- Signal pole in a robot's charging port. The dock puts 24 V on it, under 1 A, and charging is allowed only while it touches.
- Datum: the port block's back wall and the upper face of its bar.
- The two power blades reach 19 mm forward from the wall. This pole must part from the dock at least 5 mm before they do.
- It lies on the bar and passes through an opening in the wall, 10.4 mm wide and 3.4 mm high.
- Behind the wall, an M5 screw 9.7 mm above the bar joins it to a cable lug. An 8 mm brass sleeve in the wall bears on its front.
- The dock's spring finger wipes over it at each charge, several times a day, in cardboard dust.
- 2,000 a year.

Length does the safety job. The blade reaches 11 mm forward, 8 mm less than the power blades, so it makes last and breaks first.

The rest is a small angle: a blade on the bar and a tail 16 mm high behind the wall, with a 5.5 mm hole for the screw. It is 10 mm wide, which passes the opening and leaves 2.25 mm of metal beside the hole. The brass sleeve presses on the tail's face, so the joint is metal to metal.

I laser it from 1.5 mm copper and bend it once. The current needs far less section, but this thickness stays straight under the dock's finger. Silver plating keeps the wiped face conducting where bare copper would tarnish. The front corners have a 4 mm radius.

The part in OpenSCAD (millimetres):

```openscad
// Pilot contact.

$fn = 96;

CLEAR_M5 = 5.5;  // clearance hole, ISO 273 medium
CONTACT_T = 1.5;
CONTACT_H = 16;
CONTACT_R = 4;
CONTACT_FIX = [13, 9.7];
PILOT_W = 10;
PILOT_L = 11;

width = PILOT_W;
length = PILOT_L;
holes = [0];
eps = 0.01;

function arc(c, r, a0, a1, n = $fn / 4) =
    [for (i = [0:n]) let (a = a0 + (a1 - a0) * i / n) c + r * [cos(a), sin(a)]];

// Bent sheet seen from its edge: a foot along -x and an upright.
module section(length, height, t) {
    r_in = t;
    r_out = r_in + t;
    c = [t - r_out, r_out];  // centre of the bend

    polygon(concat(
        [[-length, 0]],
        arc(c, r_out, -90, 0),
        [[t, height], [0, height]],
        arc(c, r_in, 0, -90),
        [[-length, t]]
    ));
}

// Outline from above, with the free corners of the foot rounded.
module outline() {
    hull() {
        for (y = [-1, 1])
            translate([-length + CONTACT_R, y * (width / 2 - CONTACT_R)])
                circle(CONTACT_R);
        translate([0, -width / 2])
            square([CONTACT_T + 1, width]);
    }
}

difference() {
    intersection() {
        rotate([90, 0, 0])
            linear_extrude(width + 2, center = true)
                section(length, CONTACT_H, CONTACT_T);
        translate([0, 0, -eps])
            linear_extrude(CONTACT_H + 2 * eps)
                outline();
    }
    for (y = holes)
        translate([0, y, CONTACT_FIX[1]])
            rotate([0, 90, 0])
                cylinder(h = 4 * CONTACT_T, d = CLEAR_M5, center = true);
}
```
